Connects a sander's dust hose to a site vacuum cleaner.

- Vacuum side: a round inlet of 50 mm bore. Inlets vary by a few tenths, and the joint must hold by friction alone, yet come out by hand.
- Hose side: corrugated HDPE hose, 28 mm bore, with a smooth end 34 mm outside and 20 mm long, joined for good and airtight.
- The air path must not be narrower than the hose.
- The hose is tugged and trodden on; the part lies about on building sites.
- Quantity: 20,000 a year, one with each tool.

A slight cone copes with inlets that vary. It falls from 50.5 to 49 mm over 41 mm, so it wedges in a 50 mm bore with about 27 mm inside. An inlet a few tenths larger or smaller only changes how deep it goes.

The material is HDPE, like the hose, so the two can be spin-welded. The socket for that is 20 mm deep and narrows from 33.9 to 33.5 mm, just under the hose's 34 mm, which gives the weld its pressure. Behind it the bore is 30 mm, wider than the hose's 28, and then opens to about 44 mm inside the cone.

A 58 mm flange between socket and cone gives the fingers an edge to pull on, so the hose needn't be used as a handle.

The mould parts under the flange. Two core pins, one from each end, meet at the narrow waist, so there are no slides.

The model, in CadQuery:

```python
"""Vacuum adaptor."""

import cadquery as cq

VAC_D = 34


def turned(profile):
    """A profile of (diameter, z) revolved about z."""
    return (
        cq.Workplane("XZ")
        .polyline([(d / 2, z) for d, z in profile])
        .close()
        .revolve(360, (0, 0, 0), (0, 1, 0))
    )


VAC_SOCKET = 20
ADAPTOR_FLANGE = (58, 24)

# the cone fits a vacuum cleaner's 50 mm inlet
adaptor = turned([
    (VAC_D - 0.1, 0),
    (39.5, 0),
    (40, VAC_SOCKET + 2),
    ADAPTOR_FLANGE,
    (57.8, 27),
    (50.5, 27),
    (49, 68),
    (44.5, 68),
    (43.5, 26.5),
    (30, 23),
    (30, VAC_SOCKET),
    (VAC_D - 0.5, VAC_SOCKET),
])

result = adaptor
```
